Feet rest on this bar across the front of a tall folding chair, and people of up to 80 kg will step on it anywhere. Measure from the axis of the 6 mm bolt that it turns on, at its left end. A second 6 mm bolt, 162 mm to the right at the same height, joins it to a lifter that swings it up by 70° as the chair folds. Both bolts run fore and aft, and a washer and a spacer tube bear on the bar's rear face.

When down, its right end lies on a post 22 mm across, centred 434 mm from the datum, with a flat top 11 mm below it. A pointed peg, 12 mm thick and 18 mm high, stands on that post and must keep the bar from sliding fore and aft. End caps reach 6 mm in. It gets rained on. Yearly need: 20,000.

The peg needs an opening underneath that guides it fore and aft but leaves it free along the bar. An extrusion gives this for nothing: a 22 mm square section with a 13 mm slit along its whole underside. I use 6063-T6, sawn to 462 mm, drilled and anodised.

The wall is 2 mm, so the peg has 2 mm left above its point. The worst load is 800 N at mid-span: 800 × 434 / 4 is 87 N m. The slit section, less its grooves and rounded corners, has about 555 mm³ at its lower edge, which gives 156 MPa against a yield of 170. That is a thin margin and needs a load test.

The two 6.2 mm holes go through the upright walls at mid-height, where bending stress is small. The bar runs 10 mm past its pivot, so the left cap ends 0.9 mm short of that hole. On the right it reaches 7 mm past the post. The front and rear faces have five shallow grooves each.

The model, in CadQuery:

```python
"""Footrest. The origin is at the chair's middle, 217 mm to the right of the axis that the bar turns on and level with it; x runs right, z up."""

import cadquery as cq

HOLE_D = 6.2
SIDE_X = 217
BAR, BAR_LEFT, BAR_RIGHT, LIFT_X = 22, -227, 235, -55
BAR_CORNER, GROOVES, GROOVE_PITCH, GROOVE_R, GROOVE_DEEP = 1.5, 5, 3.5, 3, 0.3
BAR_WALL, BAR_INNER_CORNER, SLIT, LIP_R = 2, 1, 13, 0.8  # a slit runs along the underside
BAR_HOLES = (-SIDE_X, LIFT_X)

length = BAR_RIGHT - BAR_LEFT
inner = BAR - 2 * BAR_WALL
section = cq.Workplane("YZ", origin=(BAR_LEFT, 0, 0))

channel = section.rect(inner, inner).extrude(length).edges("|X").fillet(BAR_INNER_CORNER)
slit = section.center(0, -BAR / 2).rect(SLIT, BAR).extrude(length)
grooves = (
    section.rarray(BAR + 2 * (GROOVE_R - GROOVE_DEEP), GROOVE_PITCH, 2, GROOVES)
    .circle(GROOVE_R)
    .extrude(length)
)
holes = (
    cq.Workplane("XZ")
    .pushPoints([(x, 0) for x in BAR_HOLES])
    .circle(HOLE_D / 2)
    .extrude(BAR, both=True)
)

bar = (
    section.rect(BAR, BAR)
    .extrude(length)
    .edges("|X")
    .fillet(BAR_CORNER)
    .cut(channel)
    .cut(slit)
)
# the lips of the slit
bar = (
    bar.edges("|X")
    .edges(
        cq.selectors.BoxSelector(
            (BAR_LEFT, -SLIT / 2 - 0.1, -BAR / 2 - 0.1),
            (BAR_RIGHT, SLIT / 2 + 0.1, -inner / 2 + 0.1),
        )
    )
    .fillet(LIP_R)
)

result = bar.cut(grooves).cut(holes)
```
